Inside a snap-action switch this piece joins a garter spring to a contact ring and jumps 0.5 mm forward with them, a million times. Heights are from the mounting face, forward positive, at rest: the ring, 0.3 mm thick with a 3.6 mm hole, has its rear face at -6.4 mm; the spring, a 1.0 mm coil that swells to 5.56 mm across, lies centred at -2.95 mm and pushes along the axis with up to 1.7 N; a 6.1 x 0.45 mm cover closes over it at -2.35 mm. It slides on a 2.6 mm plunger nose whose 3.6 mm ridge comes as far back as -3.95 mm relative to it, passes between terminal tips 4.3 mm apart at -5.4 to -4.8 mm, stays inside a spring of 7.4 mm bore and clears a fixed bush at -6.85 mm; 200,000 a year.

It carries live metal, so it is moulded in flame-retardant nylon, which is also tough enough for its edges to be turned over hot.

The pocket is 5.8 mm across and 1.1 mm high. The garter spring can swell freely in it and has only 0.1 mm of end play. A rebate locates the cover, and the staked rim holds it.

Below, a 3.9 mm hub passes the terminal tips with 0.2 mm a side. Its tail goes through the ring and is staked behind it, ending 0.2 mm short of the bush.

The bore is 2.7 mm on the nose and opens to 3.7 mm where the ridge comes, 0.2 mm deeper than the ridge needs. The hub flares outside at the same 25° as the bore's cone, which keeps about 0.37 mm of wall there. The gate is sunk 0.4 mm into the lower rim.

The model, in FreeCAD:

```python
"""Carrier."""

import FreeCAD as App
import Part
from FreeCAD import Vector
from math import radians, tan

GUIDE, FIT, PLAY = 0.05, 0.04, 0.2  # a side: in the guides, in staked or bonded seats, and where pieces pass each other
TRAVEL = 1.4
SNAP_AT = 0.9  # travel at which the ridge passes the garter spring
GAP = 0.5  # each of the two breaks
GATE_DEPTH, GATE_H = 0.4, 0.45  # of the recesses that sink the gates' stubs
REAR = -8.7
STRIP = 0.4
FLOOR = REAR + 1.0
BUSH_TOP = FLOOR + 0.85
CONTACT_T = 0.2
RING_HOLE_R = 1.8
RING_T = 0.3
STAKE_R, STAKE_H = 2.0, 0.25
RING_Z = BUSH_TOP + PLAY + STAKE_H
RING_TOP = RING_Z + RING_T
OPEN_TOP = RING_TOP + 2 * CONTACT_T + GAP + STRIP
CARRIER_R, CARRIER_FLOOR, POCKET_R, HUB_R, COVER_R, COVER_T = 3.35, 0.75, 2.9, 1.95, 3.05, 0.45
GARTER_D, GARTER_PLAY = 1.0, 0.1
POCKET_FLOOR = OPEN_TOP + 1.35
POCKET_TOP = POCKET_FLOOR + GARTER_D + GARTER_PLAY
COVER_TOP = POCKET_TOP + COVER_T
GARTER_Z = POCKET_FLOOR + GARTER_D / 2
NOSE_R = 1.3
RIDGE_R = 1.8
REAR_CONE = radians(25)
RIDGE = GARTER_Z + SNAP_AT


def corners(body, *points):
    """Selects the circular edges of the body at these points of its profile."""
    places = [Vector(x, 0, z) for x, z in points]
    return [
        edge for edge in body.Edges
        if len(edge.Vertexes) == 1 and any(edge.Vertexes[0].Point.distanceToPoint(p) < 1e-5 for p in places)
    ]


def sink_gate(body, r, z):
    """Cuts a flat into the lower rim of the body, on +y."""
    gate = Part.makeBox(2 * r, 1, 1, Vector(-r, r - GATE_DEPTH, z + GATE_H - 1))
    return body.cut(gate)


staked = True

bore_r, mouth_r, pin_r, rebate_r = NOSE_R + GUIDE, RIDGE_R + GUIDE, RING_HOLE_R - FIT, COVER_R + FIT
deepest, underside = RIDGE - TRAVEL - GAP - PLAY, POCKET_FLOOR - CARRIER_FLOOR  # room for the ridge at the end of its stroke
flare = (HUB_R + (underside - OPEN_TOP) * tan(REAR_CONE), underside)
if staked:  # its tail is turned over the contact ring, and its rim over the cover
    tail = [(bore_r, RING_Z - STAKE_H), (pin_r, RING_Z - STAKE_H), (STAKE_R, RING_Z), (pin_r, RING_Z)]
    rim = [(CARRIER_R, COVER_TOP), (COVER_R - COVER_T / 2, COVER_TOP), (rebate_r, COVER_TOP - COVER_T / 2 - FIT)]
else:
    tail = [(bore_r, RING_Z - STAKE_H - 0.1), (pin_r, RING_Z - STAKE_H - 0.1)]
    rim = [(CARRIER_R, COVER_TOP + 0.12), (rebate_r, COVER_TOP + 0.12)]
outline = [
    *tail, (pin_r, RING_TOP), (HUB_R, RING_TOP), (HUB_R, OPEN_TOP), flare, (CARRIER_R, underside), *rim,
    (rebate_r, POCKET_TOP), (POCKET_R, POCKET_TOP), (POCKET_R, POCKET_FLOOR), (mouth_r, POCKET_FLOOR),
    (mouth_r, deepest), (bore_r, deepest - (mouth_r - bore_r) / tan(REAR_CONE)),
]
profile = Part.Face(Part.makePolygon([Vector(x, 0, z) for x, z in [*outline, outline[0]]]))
carrier = profile.revolve(Vector(0, 0, 0), Vector(0, 0, 1), 360)
carrier = carrier.makeFillet(0.2, corners(carrier, flare, (CARRIER_R, underside), (POCKET_R, POCKET_FLOOR)))
carrier = sink_gate(carrier, CARRIER_R, underside)

result = carrier
Part.show(result)
```
